Design the cheek that joins a rock breaker's boom to its foot pin, on the side away from the pin's keeper.
- Datum: the axis of the 80 mm foot pin, with x along the boom and y toward its back.
- The cheek lies on the outer face of the boom's side plate, which is 12 mm thick. That plate starts at x = 150 and spans y = −160 to 80 from x = 330 on.
- Inside the cheek, a hub with a 130 mm thrust washer turns on the pin.
- About 400 kN acts on the joint in any direction, half on each cheek, with hammer shock and side load from raking.
- Stone dust, outdoors.
- 40 a year.

A 12 mm side plate can't carry the pin by itself: 200 kN on an 80 mm bore would press it with over 200 MPa. A 25 mm cheek halves that to 100 MPa. Round the bore it has a 100 mm radius, so a straight pull leaves 2 × 60 × 25 mm of section at 67 MPa.

From there it runs back along the boom to x = 958 and narrows toward its end, so the stiffness doesn't stop at one line across the side plate. Over its last 150 mm, its edges stay at least 12 mm inside the side plate's top and bottom edges, which leaves room for the fillet.

A 62 mm wide slot through the middle adds about 820 mm of weld where the outer edge is far away.

It is laser-cut S355. The pin's bore is finished together with the opposite cheek after welding.

CAD program (CadQuery, mm):

```python
"""Far foot cheek."""

import math
import cadquery as cq

ORIGIN = (0, 0)
MAIN_PIN = 80
CHEEK = 25


def belt(*wheels):
    """An outline drawn anticlockwise round circles (x, y, radius)."""
    spans = list(zip(wheels, wheels[1:] + wheels[:1]))
    headings = [
        math.atan2(b[1] - a[1], b[0] - a[0]) + math.asin((a[2] - b[2]) / math.dist(a[:2], b[:2]))
        for a, b in spans
    ]
    outline = cq.Workplane("XY")
    for k, (x, y, r) in enumerate(wheels):
        before, after = headings[k - 1], headings[k]
        turn = (after - before) % math.tau
        start, middle, end = [
            (x + r * math.sin(heading), y - r * math.cos(heading))
            for heading in (before, before + turn / 2, after)
        ]
        outline = outline.lineTo(*start) if k else outline.moveTo(*start)
        outline = outline.threePointArc(middle, end)
    return outline.close()


def slot(start, end, width):
    return belt((*start, width / 2), (*end, width / 2))


outline = belt((0, 0, 100), (130, -110, 50), (770, -120, 28), (930, -18, 28), (800, 40, 28))

result = (
    outline.extrude(CHEEK)
    .cut(slot((420, -40), (730, 0), 62).extrude(CHEEK))
    .faces(">Z")
    .workplane(origin=ORIGIN)
    .hole(MAIN_PIN)
)
```
